A lift turns its camshaft half a turn between "down" and "up". Two inductive switches must tell the control which end it has reached, and something on the shaft has to trigger them.

- Shaft: 25 mm, turned to 24.96 mm where the part sits, with a keyway 8 wide and 4 deep that is open at the shaft's end. With the lift down, the keyway points straight down.
- Switches: M12, range 4 mm, facing along the shaft. Their axes lie 35 mm to either side of the shaft's axis, level with it. Their faces stand 2 mm from this part's outer face.
- Sleeves of 32 mm outside diameter clamp the part from both sides.
- Angle to the keyway: within 1°, without setting.
- Room: a deck lies 66 mm below the axis.
- Speed 78° a second, no load. 100 a year.

An inductive switch sees steel best, so this is a flat piece of S235, 3 mm thick, laser-cut outside and wire-cut inside, then tumbled and zinc plated. It needs no bend.

A single flag is enough, because the switches lie 180° apart: it covers one with the lift down and the other with it up. It stands at right angles to the keyway, is 16 mm wide and reaches 44 mm from the axis, so it covers the whole 12 mm face of a switch.

The angle comes from a tab in the bore, 7.85 mm wide, that slides into the 8 mm keyway. Nobody has to time the vane by hand, but tab and bore must both fit closely. A 7.8 mm tab in a 25.3 mm bore would miss the 1° by 0.3°: the tab would have 0.1 mm of play on each side, the bore would let the part shift another 0.17 mm sideways on the shaft, and 0.27 mm at the keyway's mouth, 11.8 mm from the axis, is 1.3°. So the bore is 25.1 mm, and bore and tab are both held within ±0.05 mm; that leaves 0.195 mm at worst, or 0.95°. A laser holds only about ±0.1 mm in 3 mm steel, which could leave 1.2°, so bore and tab are wire-cut after the outline. The tab stays 0.4 mm off the keyway's floor, which leaves the 25.1 mm bore to centre the part. A 38 mm disc round the bore gives the sleeves a full face to clamp.

CAD program (CadQuery, mm):

```python
"""Vane. The shaft's axis is z. The flag lies toward +x, the tab toward -y, which is down when the lift is down."""

import cadquery as cq

SHAFT_D = 25
VANE_T = 3
VANE_TAB = 7.85  # tab and bore are wire-cut within 0.05, which holds the flag within 1 degree of the keyway
VANE_SWITCH = 35

KEY_DEEP = 4

flag = (
    cq.Workplane("XY")
    .box(VANE_SWITCH + 9, 16, VANE_T, centered=(False, True, False))
    .edges("|Z and >X")
    .fillet(3)
)

tab = (
    cq.Workplane("XY")
    .center(0, KEY_DEEP - SHAFT_D / 2 - 0.4 - KEY_DEEP)
    .rect(VANE_TAB, 2 * KEY_DEEP)
    .extrude(VANE_T)
)

vane = (
    cq.Workplane("XY")
    .circle(19)
    .extrude(VANE_T)
    .union(flag)
    .cut(cq.Workplane("XY").circle(25.1 / 2).extrude(VANE_T))
    .union(tab)
)

result = vane
```
